A slipping clutch protects the gears of a portable drill when the cutter jams: on each side of a loose gear wheel lie a bronze lining, 36 mm outside and 18.3 mm inside, then this disc, then a disc spring that presses on it with 2,000 N along a circle of 28 mm. The disc must turn with the shaft, 12 mm in diameter with two flats 10 mm apart, yet move along it as the linings wear; the clutch slips at 2 x 0.11 x 2,000 N x 14 mm = 6.2 N m, of which each disc takes half. It runs in oil mist at 2,840 rpm, a neighbouring shaft passes 18.75 mm from the axis, and two per machine make 4,000 a year.

The spring touches the disc on one circle only, while the lining wants its load over the whole ring. So the disc has to be stiff, hard and flat: 1.8 mm of hardened spring steel, ground on both faces. It is laser-cut from strip that is already hard, so no later heat treatment can warp it.

At 36 mm it backs the lining to its edge and passes the neighbouring shaft with 0.75 mm to spare. The spring's 28 mm circle lies close to the middle of the lining, whose mean diameter is 27 mm, so the disc is hardly tilted.

The hole repeats the shaft's section, 12.2 mm with flats 10.2 mm apart. The 0.2 mm of play lets the disc follow the spring. Its half of the torque bears on opposite ends of the two flats, 6.6 mm apart: 3,100 / 6.6 = 470 N on each, which is another reason for hard steel.

The model, in build123d:

```python
"""Clutch disc."""

from build123d import *

Z = Vector(0, 0, 1)
CUT = Mode.SUBTRACT
STANDING = (Align.CENTER, Align.CENTER, Align.MIN)
CLUTCH_D = 36
CLUTCH_SEAT = 12
CLUTCH_FLATS = 10
DISC_T = 1.8
DISC_HOLE = CLUTCH_SEAT + 0.2
DISC_FLATS = CLUTCH_FLATS + 0.2


def post(d, at, length, way=Z, mode=Mode.ADD):
    """A cylinder that starts at a point."""
    with Locations(Plane(Vector(at), z_dir=way)):
        Cylinder(d / 2, length, align=STANDING, mode=mode)


def flatted(plane, d, flats):
    with BuildSketch(plane) as sketch:
        Circle(d / 2)
        Rectangle(d + 1, flats, mode=Mode.INTERSECT)
    return sketch.sketch


with BuildPart() as disc:
    post(CLUTCH_D, (0, 0, 0), DISC_T)
    extrude(flatted(Plane.XY, DISC_HOLE, DISC_FLATS), DISC_T, mode=CUT)

result = disc.part
```
